Design the white head housing of a photo robot, 150 a year.

Datum: centre of the tilt axis; x across, y back, z up.
- Face joint at y = −70: 226 wide, z −91 to 160, widest at 22, superellipse powers 2.6 above and 2.9 below. Magnets 8 × 3 at x ±75, z −53 and 114; contact 20 × 6 × 3 at z = 136; a 5 mm light strip round the edge. The face's spigot, 13.4 inside the edge and 4.5 long, enters the shell.
- Cradle: M4 screws at y = 35, x ±14, z 42 and 62.
- Glowing ears, 90 across, seat at x = ±100, y −8, z 50; M3 screws 34 to each side. Each covers a 38 mm light board with screws 8 off centre.
- Neck 88 × 52, with shrouds of radius 95 in front and 79 behind. Tilt is 18° each way; no finger may enter.
- Shoe 42 × 36 on top at (0, 28, 181), M4 at x ±15.5, carrying 1 kg.

So many seats face in different directions that a mould would need several slides. At 150 a year I print the shell in PA12 in one piece, then sand and paint it.

The wall is 2.5 mm. From the face joint the form swells slightly and closes in a dome at the back; a crest on top carries the shoe on a flat, with a pad about 8 mm thick under it. Four 12 mm bosses, tied by ribs to the rear wall, take the cradle's screws in heat-set inserts. The shoe's load so reaches the cradle through the ribbed back.

In front, a 13 mm flange holds the face's light strip; lugs on it take the magnets and the contact. The ears sit in round recesses with 0.3 mm of play.

The neck's slot is 91 mm wide. Its lips run 2 mm outside the shrouds, on the same centre, so the gap stays closed at every tilt. Their chamfers push a finger away.

The model, in CadQuery:

```python
"""Head shell."""

import math
import cadquery as cq


def sin(degrees):
    return math.sin(math.radians(degrees))


def cos(degrees):
    return math.cos(math.radians(degrees))


def grid(xs, ys):
    return [(x, y) for x in xs for y in ys]


SIDES = (1, -1)  # right (+x) and left, as a guest sees them
CLEAR = {3: 3.4, 4: 4.5, 5: 5.5, 6: 6.6, 8: 9}  # ISO 273 clearance holes
INSERT_L = {3: 4, 4: 6}  # heat-set inserts, in a hole of d + 1
BOND = 0.1  # glue line
NECK_W = 88
NECK_DEPTH = 52
SHROUD_RS, SHROUD_GAP = {-1: 95, 1: 79}, 2  # shrouds about the tilt axis close the head's slot in front and behind
WELL_TOP, LIP_ENDS = -56, {-1: (-66, -92), 1: (75, -72)}  # the slot's walls, and where the chamfers of its lips run out
TILT_RANGE = 15
TILT_OVERRUN = 3
CRADLE_BACK = 35
TILT_STOP = TILT_RANGE + TILT_OVERRUN  # degrees to the hard stop, either way
HEAD_SCREWS = grid((-14, 14), (42, 62))
FACE_Y, RIM_T, HEAD_WALL, HEAD_FLANGE = -70, 9, 2.5, 13
FACE = (113, 160, -91, 22, 2.6, 2.9)
HEAD_ROWS = [(FACE_Y, *FACE), (-40, 115, 167, -93, 22, 2.55, 2.9), (-8, 115.5, 170, -93, 22, 2.5, 2.8)]
HEAD_DOME, HEAD_POLE = 108, 35
CREST, CREST_AT = (76, 92, 100), (0, 2, 93)
EAR_D = 90
EAR_X = 100
EAR_AT = (-8, 50)
EAR_SCREWS = [(-34, 0), (34, 0)]
RING_LIFT = 3
RING_HOLES = [(0, -8), (0, 8)]
MAGNET, MAGNETS = (8, 3), grid((-75, 75), (-53, 114))
RIM_LEAD = (FACE[0] - 5, FACE[3])
CONTACT = (20, 6, 3)
CONTACT_Z = 136
CONTACT_LUG = (28, 14)
CONTACT_TAILS = (13, 4)
SPIGOT_LEAD_IN = 1.5
SHOE = (42, 36, 14)
SHOE_AT = (0, 28, 181)
SHOE_SCREWS = [(-15.5, 0), (15.5, 0)]
FORWARD = cq.Plane(origin=(0, 0, 0), xDir=(0, 1, 0), normal=(0, 0, 1))  # rows run front to back


def on_ear(side):
    return cq.Plane(origin=(side * EAR_X, *EAR_AT), xDir=(0, side, 0), normal=(side, 0, 0))


def on_face(x, y, z):
    """In the head: z forward, y up."""
    return cq.Plane(origin=(x, y, z), xDir=(1, 0, 0), normal=(0, -1, 0))


ON_CONTACT = on_face(0, FACE_Y, CONTACT_Z)


def drill(points, d, depth, plane, start=0):
    """Holes from start above the plane, down against its z."""
    return cq.Workplane(plane).workplane(offset=start).pushPoints(points).circle(d / 2).extrude(-depth)


def through(points, d, plane, reach=10):
    return drill(points, d, 2 * reach, plane, reach)


def insert_seats(points, d, plane):
    """The seat of a heat-set insert, and room for the screw's tip behind it."""
    seats = drill(points, d + 1, INSERT_L[d] + 1, plane, 1)
    return seats.union(drill(points, d + 0.2, INSERT_L[d] + 3, plane))


def arch(x, half, rise, n, mid=0):
    """Half an outline across X at x, from +half over the crown to -half. n: 2 an ellipse, 3 full."""
    fine = [cq.Vector(x, half * cos(t) ** (2 / n), mid + rise * sin(t) ** (2 / n)) for t in (k / 2 for k in range(180))]
    fine.append(cq.Vector(x, 0, mid + rise))
    run = [0]
    for a, b in zip(fine, fine[1:]):
        run.append(run[-1] + (b - a).Length)
    right = [fine[0]]
    for k in range(1, 8):
        s = run[-1] * k / 8
        i = max(j for j, length in enumerate(run) if length <= s)
        right.append(fine[i] + (fine[i + 1] - fine[i]) * ((s - run[i]) / (run[i + 1] - run[i])))
    right.append(fine[-1])
    left = [cq.Vector(p.x, -p.y, p.z) for p in reversed(right)]
    points = right + left[1:]
    up, down = (cq.Vector(0, 0, way).normalized() * (run[-1] / 8) for way in (rise, -rise))
    return cq.Edge.makeSpline(points, tangents=[up, down], parameters=list(range(len(points))), scale=False)


def even(rows, count):
    """Rows at even steps, on curves that pass through the given ones and never overshoot them."""
    steps = [math.hypot(b[0] - a[0], max(abs(b[1] - a[1]), abs(b[2] - a[2]))) for a, b in zip(rows, rows[1:])]
    rates = [[(v - u) / h for u, v in zip(a, b)] for a, b, h in zip(rows, rows[1:], steps)]
    slopes = [rates[0], *([2 * p * q / (p + q) if p * q > 0 else 0 for p, q in zip(a, b)] for a, b in zip(rates, rates[1:])), rates[-1]]
    out = []
    for i in range(count):
        s, k = i * sum(steps) / (count - 1), 0
        while k < len(steps) - 1 and s > steps[k]:
            s, k = s - steps[k], k + 1
        t, h = s / steps[k], steps[k]
        out.append([(1 + 2 * t) * (1 - t) ** 2 * a + t * (1 - t) ** 2 * h * p + t * t * (3 - 2 * t) * b + t * t * (t - 1) * h * q for a, b, p, q in zip(rows[k], rows[k + 1], slopes[k], slopes[k + 1])])
    return out


def inset(row, wall):
    y, half, top, chin, *rest = row
    return (y, half - wall, top - wall, chin + wall, *rest)


def oval(y, half, top, chin, mid, above, below):
    outline = cq.Wire.assembleEdges([arch(y, half, top - mid, above, mid), arch(y, half, chin - mid, below, mid)])
    return outline.moved(cq.Location(FORWARD))


def face_band(y, outer, inner):
    """A flat ring at y, between two insets of the face's outline."""
    return cq.Face.makeFromWires(oval(*inset((y, *FACE), outer)), [oval(*inset((y, *FACE), inner))])


def dome(row, depth, pole):
    """Rows that close this one over depth, toward the height pole."""
    y, half, top, chin, mid, above, below = row
    return [(y + depth * math.sqrt(1 - f * f), half * f, *(pole + (z - pole) * f for z in (top, chin, mid)), 2 + (above - 2) * f, 2 + (below - 2) * f)
            for f in (0.995, 0.98, 0.93, 0.87, 0.8, 0.7, 0.6, 0.5, 0.4, 0.3, 0.2, 0.1)]


def head_body(wall=0):
    rows = [inset(row, wall) for row in HEAD_ROWS]
    rows[0] = (FACE_Y + 2 * wall, *rows[0][1:])
    rows = even(rows + dome(rows[-1], HEAD_DOME - wall, HEAD_POLE)[1:], 22)
    return cq.Workplane(obj=cq.Solid.makeLoft([oval(*row) for row in rows]))


def slot_lip(side):
    """Where the head's slot ends in front (-1) or behind (1): its radius, and its angle from the vertical."""
    radius = SHROUD_RS[side] + SHROUD_GAP
    return radius, TILT_STOP + math.degrees(math.asin((NECK_DEPTH / 2 + 1) / radius))


def swung(side, radius, angle):
    return side * radius * sin(angle), -radius * cos(angle)


def sector(side, outside, inside, angle):
    """About the tilt axis, from the vertical to that angle."""
    return (
        cq.Workplane("YZ")
        .moveTo(*swung(side, outside, 0))
        .threePointArc(swung(side, outside, angle / 2), swung(side, outside, angle))
        .lineTo(*swung(side, inside, angle))
        .threePointArc(swung(side, inside, angle / 2), swung(side, inside, 0))
        .close()
    )


def crest(wall=0):
    x, y, z = (size - wall for size in CREST)
    ball = cq.Workplane().sphere(1).rotate((0, 0, 0), (0, 1, 0), 90).val()
    ellipsoid = ball.transformGeometry(cq.Matrix([[x, 0, 0, 0], [0, y, 0, 0], [0, 0, z, 0]]))
    return cq.Workplane(obj=ellipsoid).translate(CREST_AT)


def contact_lug():
    """Hangs from the brow, across the face's joint."""
    width, height = CONTACT_LUG
    return (
        cq.Workplane(origin=(0, FACE_Y, CONTACT_Z + height / 2))
        .box(width, 2 * (RIM_T + 3), 2 * height)
        .edges("|Y")
        .fillet(5)
    )


def contact_seat(plane):
    """A pocket for one half of the face's contact, and a window for its leads."""
    pocket = cq.Workplane(plane).slot2D(CONTACT[0] + 2 * BOND, CONTACT[1] + 2 * BOND).extrude(-CONTACT[2])
    return pocket.union(cq.Workplane(plane).slot2D(*CONTACT_TAILS).extrude(-RIM_T))


reach = 130
head = head_body().union(crest())
head = head.cut(cq.Workplane(origin=(0, FACE_Y - 25, CREST_AT[2])).box(200, 50, 200))

# the room inside, less what stands in it
room = head_body(HEAD_WALL)
for side in SIDES:
    room = room.cut(cq.Workplane(on_ear(side)).workplane(offset=-3).circle(EAR_D / 2 + 3).extrude(30))
cradle = (
    cq.Workplane("XZ", origin=(0, CRADLE_BACK, 0))
    .pushPoints(HEAD_SCREWS)
    .circle(6)
    .extrude(-HEAD_DOME)
    .pushPoints([(x, 52) for x in sorted({x for x, _ in HEAD_SCREWS})])
    .rect(2.5, 90)
    .extrude(-HEAD_DOME)
    .pushPoints([(0, z) for z in sorted({z for _, z in HEAD_SCREWS})])
    .rect(60, 2.5)
    .extrude(-HEAD_DOME)
)
room = room.cut(cradle)
# walls round the neck's slot
room = room.cut(cq.Workplane(origin=(0, 0, WELL_TOP - 25)).box(NECK_W + 3 + 2 * HEAD_WALL, reach + 2, 50))
head = head.cut(room)

# the crest's hollow, under a pad for the shoe
hollow = crest(HEAD_WALL).intersect(
    cq.Workplane(origin=(0, FACE_Y + 2 * HEAD_WALL + 1, SHOE_AT[2] - 8 - 70)).box(reach, 200, 70, centered=(True, False, False))
)
head = head.cut(hollow)

# the face opening, between the lugs of the magnets and the contact
opening_face = cq.Face.makeFromWires(oval(*inset((FACE_Y - 1, *FACE), HEAD_FLANGE)))
lead_in = cq.Solid.makeLoft(
    [oval(*inset((FACE_Y + depth, *FACE), HEAD_FLANGE - SPIGOT_LEAD_IN + depth)) for depth in (-0.5, SPIGOT_LEAD_IN + 0.5)]
)
opening = (
    cq.Workplane(obj=cq.Solid.extrudeLinear(opening_face, cq.Vector(0, 8, 0)))
    .union(cq.Workplane(obj=lead_in))
    .cut(through(MAGNETS, 16, on_face(0, FACE_Y, 0)))
    .cut(contact_lug())
)
head = head.cut(opening)

head = head.cut(contact_seat(ON_CONTACT))
# channel of the rim's light strip
head = head.cut(cq.Workplane(obj=cq.Solid.extrudeLinear(face_band(FACE_Y, 1.7, 7.3), cq.Vector(0, 2, 0))))
head = head.cut(drill(MAGNETS, MAGNET[0] + 0.2, MAGNET[1], on_face(0, FACE_Y, 0)))
head = head.cut(drill([RIM_LEAD], 4, 7, on_face(0, FACE_Y, 0)))

# the neck's way: its lips run close over the shrouds, and are chamfered so that they push a finger away
front, rear = ([swung(side, *slot_lip(side)), LIP_ENDS[side], (LIP_ENDS[side][0], -100)] for side in (-1, 1))
head = head.cut(cq.Workplane("YZ").polyline([(0, 0), *front, *rear[::-1]]).close().extrude(NECK_W / 2 + 1.5, both=True))
for side in SIDES:
    head = head.cut(sector(side, slot_lip(side)[0], NECK_DEPTH, 60).extrude(NECK_W / 2 + 1.5, both=True))

for side in SIDES:
    ear = on_ear(side)
    head = head.cut(drill([(0, 0)], EAR_D + 0.6, 30, ear, 30))
    # two posts for a light board
    head = head.union(cq.Workplane(ear).pushPoints(RING_HOLES).circle(2.75).extrude(RING_LIFT))
    head = head.cut(drill(RING_HOLES, 1.7, 7, ear, RING_LIFT))
    head = head.cut(through(EAR_SCREWS, CLEAR[3], ear, 4))
    # for the board's plug
    head = head.cut(cq.Workplane(ear).rect(20, 9).extrude(-4).edges("|X").fillet(1))

head = head.cut(
    cq.Workplane(origin=(0, SHOE_AT[1] + (reach - SHOE[1]) / 2 - 1, SHOE_AT[2])).box(reach, reach, 20, centered=(True, True, False))
)
head = head.cut(insert_seats(HEAD_SCREWS, 4, on_face(0, CRADLE_BACK, 0)))
head = head.cut(insert_seats(SHOE_SCREWS, 4, cq.Plane(origin=SHOE_AT, xDir=(1, 0, 0), normal=(0, 0, 1))))

result = head
```
